Micro servos of one type are sold with their horns up to 1.1 mm higher over the mounting lugs than the nominal 14.5 mm, measured from the lugs' underside to the horn's top, and this piece goes under each lug at a small robot's shoulders and elbows to bring every horn to the same height. The printed seat lies 1.2 mm below the nominal lug plane; measured from the axis of the lug's 2.2 mm screw, it ends 2.5 mm away toward the servo's case and 2.4 mm away at the lug's tip, and across the lug it runs 6.2 mm one way, while a groove for the servo's lead begins 2.4 mm the other way. The servo stalls at 0.22 N m on two screws 28 mm apart, and 80 pieces are needed a year.

Thickness is the working size, and it differs from servo to servo. The shim is therefore filament-printed flat in 0.1 mm layers. The nominal piece is 1.2 mm thick; for a servo that stands 1.1 mm high it shrinks to 0.1 mm, a single layer.

The outline fills the seat with a little room: 4.4 mm along the servo, and across it 6 mm to one side of the screw but only 2.2 mm to the other, so that it stays out of the lead's groove. A 2.5 mm hole clears the screw, which also keeps the shim in place.

Stall torque puts only 0.22 N m / 28 mm = 8 N sideways on each screw, and the shim is otherwise just squeezed. PETG at 90 % infill gives the screw a firm base.

CAD program (CadQuery, mm):

```python
"""Servo shim."""

import cadquery as cq

SMALL, LARGE = 2.2, 2.9  # thread-forming screws, ISO 7049
CLEAR = {SMALL: 2.5, LARGE: 3.3}
SHIM_L, SHIM_Y, SHIM_T = 4.4, (-6, 2.2), 1.2  # under each lug at shoulder and elbow; printed thinner by what a servo's horn stands over 14.5, which as sold is up to 1.1

shim = (
    cq.Workplane("XY")
    .center(0, sum(SHIM_Y) / 2)
    .rect(SHIM_L, SHIM_Y[1] - SHIM_Y[0])
    .extrude(SHIM_T)
    .cut(cq.Workplane("XY").circle(CLEAR[SMALL] / 2).extrude(SHIM_T))
)

result = shim
```
